- Catch wheel of a robot joint's holding brake, on the motor shaft. Seven per robot, 70 a year.
- Without power a 4 mm steel bolt, 20.5 mm from the shaft's axis and parallel to it, springs 2.5 mm forward and must stop the wheel in either direction.
- The bolt may strike while the motor still turns.
- Shaft: 22 mm across. The wheel must be able to slip round it.
- Two flat washers, 30 mm outside, squeeze the wheel from both sides. It slips at 1.5 N·m in the larger joints and 0.34 N·m in the smaller.
- The gear is 100:1, and the joint may turn at most 1.5° before the bolt catches.
- Free space: 50 mm across.

At 100:1, 1.5° at the joint is 150° at the motor. Three spokes catch the bolt within 120°, or 1.2°, and leave wide gaps for it to drop into.

The star is flat, so it is cut by laser from 1.5 mm spring steel and tumbled to take the burrs off its rubbing faces. Its hub is 30 mm across, like the washers, and the 22.2 mm bore turns freely on the shaft.

The spokes reach 23.4 mm from the axis, inside the free 25. Hollows of 2.2 mm radius in their flanks cradle the bolt, so that it does not bear on a sharp line. Their centres lie 19.7 mm out along the spoke and 5.8 mm aside, which is 20.5 mm from the axis, like the bolt. At 20 mm along the spoke they would lie 20.8 mm from the axis. That is 0.3 mm outside the bolt's circle, but a hollow has only 0.2 mm more radius than the bolt, which would then strike its sharp inner edge. A radial slot splits each spoke into two legs that give a little when the bolt strikes.

At the slip torque the bolt pushes with 1.5 N·m / 20.5 mm = 73 N. If one leg took that alone, 73 N × 5 mm / 2.6 mm³ gives 140 MPa, low for hard strip.

CAD program (FreeCAD, mm):

```python
"""Brake star."""

import FreeCAD as App
import Part
from FreeCAD import Vector

STAR_HUB, STAR_REACH, STAR_THICKNESS, STAR_SPOKES, BOLT_CIRCLE, BOLT = 15, 23.5, 1.5, 3, 20.5, 4
STAR_SEAT = 11
STAR_PLAY = 0.1

ORIGIN, Z = Vector(0, 0, 0), Vector(0, 0, 1)


def slot(x, length, width):
    """A slot along x, centred at x, as thick as the star."""
    r = width / 2
    x0, x1 = x - length / 2 + r, x + length / 2 - r
    edges = [
        Part.LineSegment(Vector(x0, -r, 0), Vector(x1, -r, 0)).toShape(),
        Part.Arc(Vector(x1, -r, 0), Vector(x1 + r, 0, 0), Vector(x1, r, 0)).toShape(),
        Part.LineSegment(Vector(x1, r, 0), Vector(x0, r, 0)).toShape(),
        Part.Arc(Vector(x0, r, 0), Vector(x0 - r, 0, 0), Vector(x0, -r, 0)).toShape(),
    ]
    return Part.Face(Part.Wire(edges)).extrude(Vector(0, 0, STAR_THICKNESS))


# One spoke along x, with what is cut from it
spoke_length = STAR_REACH - STAR_HUB + 1
spoke_middle = (STAR_HUB + STAR_REACH) / 2 - 1
spoke = Part.makeBox(spoke_length, 9, STAR_THICKNESS, Vector(spoke_middle - spoke_length / 2, -4.5, 0))
cuts = [
    Part.makeCylinder(BOLT / 2 + 0.2, STAR_THICKNESS, Vector(BOLT_CIRCLE - 0.8, y, 0))  # puts the hollows' centres on the bolt's circle
    for y in (5.8, -5.8)
]
cuts.append(slot(STAR_HUB + 3, 6, 2.5))

angles = [i * 360 / STAR_SPOKES for i in range(STAR_SPOKES)]
star = Part.makeCylinder(STAR_HUB, STAR_THICKNESS)
star = star.multiFuse([spoke.rotated(ORIGIN, Z, a) for a in angles]).removeSplitter()
star = star.cut([c.rotated(ORIGIN, Z, a) for a in angles for c in cuts])
star = star.cut(Part.makeCylinder(STAR_SEAT + STAR_PLAY, STAR_THICKNESS))

# The first spoke stands at 60 degrees
result = star.rotated(ORIGIN, Z, 60)
Part.show(result)
```
